In a centrifuge's lid lock, one part must hold latch, solenoid and switches in line and tie them to the machine's floor. Taking the floor as z = 0 and the mounting face for the lock as x = 0, with the lock on its negative side, two M4 screws come up at x = 13, y = ±24 into bowl legs that end 2 mm above the floor; on the face, at (y, z), sit the latch's M4 pivot (0, 15.5), its M4 stop (-11, 10.2), the solenoid's M3 screws (32, 29.5) and (47, 29.5), and M2 threads for the switches at (-9, 26), (-18.5, 26), (18.25, 19) and (18.25, 9.5). Pulling on the locked lid lifts the pivot with 45 N, 8 mm in front of the face, and 20,000 pieces are needed a year.

Everything mounts on one upright face and is held down by two screws behind it, which makes an angle in sheet metal the simplest form. It is blanked, pierced and bent from galvanised steel, then tapped in a jig. The bowl's legs leave 2 mm above the floor, so the sheet is 2 mm thick and the legs clamp its foot.

The foot is 62 mm wide and 20 mm long. The 45 N pull acts 21 mm in front of the screws: 945 N mm on the 53 mm of sheet left between the holes gives 27 MPa.

The wall is 31.5 mm high over most of its width. On one side an ear rises to 36.5 mm and reaches out to y = 53 to take the solenoid's two screws. Only the ear is that wide; the foot stays short. The lowest hole centre is 9.5 mm above the floor, clear of the bend, so bending does not pull it oval.

The model, in FreeCAD:

```python
"""Lock bracket. The origin is the outer corner of the bend; the wall stands up, the foot runs along x."""

import math

import FreeCAD as App
import Part
from FreeCAD import Vector

CROWN = [(9.5, -131, 121, 113), (45, -129, 113, 111.5), (74, -104, 123, 106.5), (114, -85, 99, 87.5), (126, -36, 44, 38), (126, 4, 4, 0)]
RIM_Z = CROWN[0][0]
BASE_Z = RIM_Z
BASE_T = 4
BASE_TOP = BASE_Z + BASE_T
FRONT_LEGS = [(-62, 24), (-62, -24)]
BRACKET_X = -75
BRACKET_T = 2
BRACKET_TOE = -55
PIVOT_Z = 29
LINK_Y = 7
LINK_Z = 43
LINK_PIN = (2.5, 10)
SOLENOID_SCREWS = (32, 47)
STOP_AT = (-11, 23.7)
SENSOR_PITCH, LEVER_L, LEVER_UP = 9.5, 23, 10
STRIKER_TIP = 49.5
SWITCH_SCREWS = [(-9 - x, STRIKER_TIP - LEVER_UP) for x in (0, SENSOR_PITCH)]
SWITCH_SCREWS += [(LINK_Y + LINK_PIN[0] / 2 + LEVER_UP, LINK_Z + 1 - LEVER_L / 2 - x) for x in (0, SENSOR_PITCH)]


def angle_section(t, a, b):
    """A sheet of thickness t bent square with inner radius t; its legs run a along x and b along z from the outer corner."""
    c = 2 * t  # centre of the bend, in x and z
    inner = c - t * math.sqrt(0.5)
    outer = c - 2 * t * math.sqrt(0.5)
    foot = Part.makePolygon([Vector(c, 0, 0), Vector(a, 0, 0), Vector(a, 0, t), Vector(c, 0, t)])
    inner_bend = Part.Arc(Vector(c, 0, t), Vector(inner, 0, inner), Vector(t, 0, c)).toShape()
    wall = Part.makePolygon([Vector(t, 0, c), Vector(t, 0, b), Vector(0, 0, b), Vector(0, 0, c)])
    outer_bend = Part.Arc(Vector(0, 0, c), Vector(outer, 0, outer), Vector(c, 0, 0)).toShape()
    return Part.Face(Part.Wire(foot.Edges + [inner_bend] + wall.Edges + [outer_bend]))


def bracket_blank(foot):
    """The lock bracket's outline and wall holes, 50 deep each way along x; y and z are the product's. The outline runs down to z = foot, below the floor."""
    outline = [(-31, foot), (31, foot), (31, 35), (53, 35), (53, 50), (18, 50), (18, 45), (-31, 45), (-31, foot)]
    face = Part.Face(Part.makePolygon([Vector(-50, y, z) for y, z in outline]))
    blank = face.extrude(Vector(100, 0, 0))
    blank = blank.makeFillet(2, [e for e in blank.Edges if e.BoundBox.XLength > 1])
    holes = []
    for d, places in ((4.2, [(0, PIVOT_Z), STOP_AT]), (2, SWITCH_SCREWS), (3.4, [(y, LINK_Z) for y in SOLENOID_SCREWS])):
        for y, z in places:
            holes.append(Part.makeCylinder(d / 2, 100, Vector(-50, y, z), Vector(1, 0, 0)))
    return blank.cut(holes)


foot_length = BRACKET_TOE - BRACKET_X
section = angle_section(BRACKET_T, foot_length, 45)
bracket = section.translated(Vector(0, -60, 0)).extrude(Vector(0, 120, 0))
bracket = bracket.common(bracket_blank(-20).translated(Vector(0, 0, -BASE_TOP))).removeSplitter()

# upright edges at the foot's end
corners = [e for e in bracket.Edges
           if abs(e.CenterOfMass.x - foot_length) < 0.01 and abs(e.Length - BRACKET_T) < 0.01]
bracket = bracket.makeFillet(2, corners)

bracket = bracket.cut([Part.makeCylinder(2.25, BRACKET_T + 2, Vector(x - BRACKET_X, y, -1)) for x, y in FRONT_LEGS])

result = bracket
Part.show(result)
```
